Each finger joint of a desktop robot hand is pushed by a link from a servo, ten in a hand and 1,000 a year. From the joint's hinge, with y out of the finger's back and z toward the fingertip, the servo's shaft starts at (0, 12.5, -33.5) mm, level with its ears, and leans 20° from y toward z; its horn has a pin at 12 mm radius with a 3.9 mm brass ball under it, centred 11.7 mm above the ears, between the horn's underside at 13.5 mm and the pin's head at 9 mm. The other end takes a 4.75 mm ball on a cross screw at (2.7, 13, -4) between two lugs, 5 mm apart at the ball, on the moving piece, which bends up to 90°; the link must pass the servo's 11.6 mm collar, 10.8 mm high, and carry the force of a 0.177 N·m stall, indoors.

A straight bar fails here. With the finger open, the line between the balls passes 5.7 mm from the servo's axis, and the collar alone has a radius of 5.8 mm. So the link is bent about 4 mm outward beside the collar.

The balls are 37.6 mm apart in plan. That turns the horn from 35 to 142° for the full 90°, clear of both dead centres. The greatest force is 0.177 / 0.0057 = 31 N, with the finger straight.

The bar is 4.2 mm wide and up to 7.7 mm deep. It steps down to 3.5 mm at the horn, to fit between the horn and the pin's head. The bend's offset makes about 7 MPa at that step, which solid PLA bears easily.

I print it on its back in 0.1 mm layers, with support under the eye and the horn end, which lie 1.4 and 2.8 mm above the bed. Each socket is then reamed from one side to a spherical seat, 4.8 and 4.0 mm, because a printed seat would be too rough. The lips leave 7° of lean; the stroke needs 4.5°.

The model, in OpenSCAD:

```openscad
// Push link. Origin in the middle of the eye, on the lug's screw, which lies along x; unlike in the brief, y runs toward the horn and z along the servo's shaft, out of the finger's back. The bend clears the servo's collar. A grip presses the eye's ball into its seat.

$fn = 96;
eps = 0.01;

HORN_UNDER = 13.5;
FINGER_W = 20;
EYE_R = 3.6;
LINK_END = [6.4, 37.1];
LINK_BEND = [8.6, 26.4];
LINK_BEND_R = 6;
LINK_W = 4.2;
LINK_EDGE = 0.6;
// the link's back rises from the eye, and falls to the thin end under the horn
LINK_UNDER = 2.7;
LINK_TOP = 5;
LINK_NECK = 9;
LINK_STEP = 7;
LINK_RAMP = 2.5;
LINK_END_R = 3;  // wider than the bar, as a wall round the ball
LINK_LEVEL = 10.8;  // the lug's mean height over the servo's ears
EYE_SOCKET_D = 4.8;
EYE_LIP_D = 4.4;
HORN_BALL_Z = [-2.7, 1.8];
END_SOCKET_D = 4;
END_LIP_D = 3.4;
SOCKET_EDGE = 0.3;
LINK_PLAY = 0.5;
PIN_LEVEL = HORN_UNDER - HORN_BALL_Z[1] - LINK_LEVEL;
// the thin end's heights over the lug's screw
low = PIN_LEVEL + HORN_BALL_Z[0] + LINK_PLAY;
high = PIN_LEVEL + HORN_BALL_Z[1] - LINK_PLAY;

step = LINK_END[1] - LINK_STEP;
root = LINK_END[1] - LINK_END_R;
end = LINK_END[1] + LINK_STEP;

function heading(a, b) = atan2(b[1] - a[1], b[0] - a[0]);
function left(h) = [-sin(h), cos(h)];

// The arc of radius r that rounds the corner p on the way from a to b
function bend(a, p, b, r, steps = 16) =
    let (h0 = heading(a, p), h1 = heading(p, b), side = sign(h1 - h0),
         middle = left((h0 + h1) / 2) / cos((h1 - h0) / 2))
    [for (i = [0:steps]) p + side * r * (middle - left(h0 + (h1 - h0) * i / steps))];

middle = concat(
    [[0, -LINK_W]],
    bend([0, -LINK_W], [0, LINK_W], LINK_BEND, LINK_BEND_R),
    bend([0, LINK_W], LINK_BEND, LINK_END, LINK_BEND_R),
    [LINK_END]
);

// The room for a ball at the origin, which comes in from +z through the face at high: a lead-in, a bore, the seat, and the lip round the ball's collar.
module ball_socket(d, lip, low, high) {
    r = d / 2;
    seat = -acos(lip / d);
    steps = 12;
    rotate_extrude()
        polygon(concat(
            [for (i = [0:steps]) let (a = seat * (1 - i / steps)) r * [cos(a), sin(a)]],
            [
                [r, high - SOCKET_EDGE],
                [r + SOCKET_EDGE, high],
                [r + SOCKET_EDGE, high + eps],
                [0, high + eps],
                [0, low - eps],
                [lip / 2, low - eps]
            ]
        ));
}

// A round slice of the bar, chamfered at both ends
module bar_disc() {
    translate([0, 0, -LINK_UNDER])
        cylinder(r = LINK_W / 2 - LINK_EDGE, h = LINK_UNDER + LINK_TOP);
    translate([0, 0, -LINK_UNDER + LINK_EDGE])
        cylinder(r = LINK_W / 2, h = LINK_UNDER + LINK_TOP - 2 * LINK_EDGE);
}

module bar() {
    for (i = [0:len(middle) - 2])
        hull() {
            translate(middle[i]) bar_disc();
            translate(middle[i + 1]) bar_disc();
        }
}

// The wall round the horn's ball, with fillets to the bar
module bar_end() {
    x = LINK_W / 2 + LINK_END_R;
    y = -sqrt(pow(2 * LINK_END_R, 2) - x * x);
    translate([LINK_END[0], LINK_END[1], -LINK_UNDER])
        rotate(heading(LINK_BEND, LINK_END) - 90)
            linear_extrude(LINK_UNDER + LINK_TOP) {
                circle(LINK_END_R);
                difference() {
                    polygon([[0, 0], [-x, y], [x, y]]);
                    for (side = [-1, 1])
                        translate([side * x, y]) circle(LINK_END_R);
                }
            }
}

// the neck, and the steps for the horn and the pin's head
module steps() {
    rotate([90, 0, 90])
        linear_extrude(2 * FINGER_W, center = true) {
            polygon([
                [0, -LINK_TOP], [0, LINK_UNDER], [LINK_NECK, LINK_TOP],
                [LINK_NECK, LINK_TOP + eps], [-LINK_NECK, LINK_TOP + eps],
                [-LINK_NECK, -LINK_TOP]
            ]);
            polygon([
                [step, high], [end, high], [end, LINK_TOP + eps],
                [step - LINK_RAMP, LINK_TOP + eps], [step - LINK_RAMP, LINK_TOP]
            ]);
            polygon([
                [root, low], [root - EYE_R, low - EYE_R],
                [end, low - EYE_R], [end, low]
            ]);
        }
}

difference() {
    union() {
        difference() {
            union() {
                bar();
                bar_end();
            }
            steps();
        }
        rotate([0, 90, 0])
            cylinder(r = EYE_R, h = LINK_W, center = true);
    }
    rotate([0, -90, 0])
        ball_socket(EYE_SOCKET_D, EYE_LIP_D, -LINK_W, LINK_W / 2);
    translate([LINK_END[0], LINK_END[1], PIN_LEVEL])
        ball_socket(END_SOCKET_D, END_LIP_D, low - PIN_LEVEL, high - PIN_LEVEL);
}
```
